We need the piece that joins each leg of a robot's steel stand to the floor plate. The leg is a 140 mm square tube with 10 mm wall and 20 mm outer corner radius, and stands upright in the middle of your piece. Taking the leg's centre as datum, the floor plate has four M20 threads at (±90, ±90) mm, 25 mm deep.

Worst case is an emergency stop: 50 kN of uplift in the leg, with 3.5 kN m of bending at its end, in any direction. The stand is welded, so expect the legs to sit up to a millimetre off. Indoors, with dust and splashes. There are four to a stand, 800 a year.

This is a flat plate between a tube and four screws, so I cut it from S235 by laser, weld the leg on and paint it with the stand.

The threads fix the screw square at 180 mm. A 240 mm plate leaves 30 mm from each hole's centre to the edge. A fillet weld with 8 mm throat reaches 11 mm out from the leg, and the M20 heads still clear it by 10 mm at the corners.

Bending about a diagonal is worst, since two screws 0.255 m apart take it all. One then pulls 50/4 + 3.5/0.255 = 26 kN, 37 mm from the leg's corner. Across that corner the plate is about 158 mm wide. At 20 mm thick it sees 26,000 × 37 / (158 × 20²/6) = 91 MPa, well inside S235.

The holes are 22 mm, which gives the welded legs their millimetre either way. The corners are rounded to 12 mm.

The model, in CadQuery:

```python
"""Foot."""

import cadquery as cq

CLEARANCE = {3: 3.4, 4: 4.5, 5: 5.5, 6: 6.6, 8: 9, 10: 11, 12: 13.5, 16: 17.5, 20: 22}
FOOT = 240
FOOT_T = 20
FOOT_BOLT = 90
CORNER = 12


def grid(xs, ys):
    return [(x, y) for x in xs for y in ys]


FOOT_BOLTS = grid(*[(-FOOT_BOLT, FOOT_BOLT)] * 2)

result = (
    cq.Workplane("XY")
    .box(FOOT, FOOT, FOOT_T, centered=(True, True, False))
    .edges("|Z")
    .fillet(CORNER)
    .faces(">Z")
    .workplane(origin=(0, 0, FOOT_T))
    .pushPoints(FOOT_BOLTS)
    .hole(CLEARANCE[20])
)
```
